Background: a cabin door is a hollow plastic skin, open at the back. This part closes it, ties it to the hinge and gives the latch something to hold. Datum: the hinge axis, and the door's lower edge; distances run toward the free edge.

- The skin is 268 mm high and ends 291 mm from the axis. Its screw bosses, for 4.2 mm screws, are at 32 and 262 mm, at heights 60 and 208.
- The hinge's flange has M4 threads at 16 mm, at heights 30, 99.3, 168.7 and 238. A shoulder on the hinge begins 6 mm from the axis.
- An oval window, 81 mm wide and 51 mm high, dips into the door's top edge, centred 155 mm from the free edge and 280 mm up. The door clears it with an arc about a point 28 mm above the window's centre; keep 57 mm from that point.
- The latch bolt stands in front of the part at 236 mm and reaches 6 mm above the door's lower edge.
- Someone may pull the locked door with 100 N at its free edge.
- 2,000 a year; guests see it when the door is open.

A pull of 100 N at the edge puts 100 x 291 / 236 = 123 N on the bolt. It bears on the bottom edge, about 56 mm below the nearest screws. If a 60 mm strip bends there, 3 mm of 5052-H32 sees 123 x 56 / 90 = 77 MPa. At 2 mm it would be 172 MPa, close to yield.

The plate is flat, so laser cutting is enough, without a tool. It stays 2 mm inside the skin's edge at top, bottom and free side. That leaves 4 mm of overlap with the bolt. On the hinge side it ends 0.3 mm short of the shoulder, so the two make one flush face. The top edge is notched at a radius of 58 mm round the window.

Eight 4.5 mm holes take the boss and hinge screws. Anodising gives a clean surface that does not rub off on hands.

The part in CadQuery (millimetres):

```python
"""Lower door plate, lying flat.

x = 0 is the door's middle: the hinge axis is at x = 136, the door's free edge at x = -155.
The door's lower edge is at y = 392. The face at z = 0 lies on the skin.
"""

import cadquery as cq

SEAM = 0.3
CLEAR = {3: 3.4, 4: 4.5, 5: 5.5, 6: 6.6, 8: 9}
STRIP_Z = 672
OVAL_B = 20
OVAL_RIM = 5
POD_W, POD_Z0 = 112, 882  # camera window, well above this door
DOOR_W = 310
DOORS = {"lower": (392, 660), "upper": (684, 900)}
HINGE_Y = 136
INNER_T = 3
DOOR_BOSS_YS = (-126, 104)
DOOR_BOSS_INSET = 60
ARM_INSET = 30
ARM_SHOULDER = 6
ARM_SCREW_Y, ARM_SCREWS = HINGE_Y - 16, 4


def door_outline(which, width, inset, r=4):
    """A door seen from behind, notched round the oval window; the camera window reaches only the upper door."""
    z0, z1 = DOORS[which]
    door = (
        cq.Workplane("XY", origin=(0, (z0 + z1) / 2, 0))
        .rect(width, z1 - z0 - 2 * inset)
        .extrude(INNER_T)
        .edges("|Z")
        .fillet(r)
    )
    oval = (
        cq.Workplane("XY", origin=(0, STRIP_Z + (28 if which == "lower" else -28), 0))
        .circle(28 + OVAL_B + OVAL_RIM + 3 + inset)
        .extrude(INNER_T)
    )
    pod = (
        cq.Workplane("XY", origin=(0, POD_Z0 + 28, 0))
        .rect(POD_W + 5 + 2 * inset, 60 + 2 * inset)
        .extrude(INNER_T)
        .edges("|Z")
        .fillet(8 + inset)
    )
    return door.cut(oval).cut(pod)


def arm_heights(which):
    z0, z1 = DOORS[which]
    return z0 + ARM_INSET, z1 - ARM_INSET


def arm_screws(which):
    z0, z1 = arm_heights(which)
    return [(ARM_SCREW_Y, z0 + k * (z1 - z0) / (ARM_SCREWS - 1)) for k in range(ARM_SCREWS)]


def door_bosses(which):
    z0, z1 = DOORS[which]
    return [(y, z) for y in DOOR_BOSS_YS for z in (z0 + DOOR_BOSS_INSET, z1 - DOOR_BOSS_INSET)]


def holes(places, d):
    return cq.Workplane("XY").pushPoints(places).circle(d / 2).extrude(INNER_T)


which = "lower"

# flush against the hinge profile's heel
heel = (
    cq.Workplane("XY", origin=(HINGE_Y - ARM_SHOULDER - SEAM, 0, 0))
    .box(100, 2000, INNER_T, centered=(False, True, False))
)

result = (
    door_outline(which, DOOR_W - 4, 2)
    .cut(heel)
    .cut(holes(door_bosses(which) + arm_screws(which), CLEAR[4]))
)
```
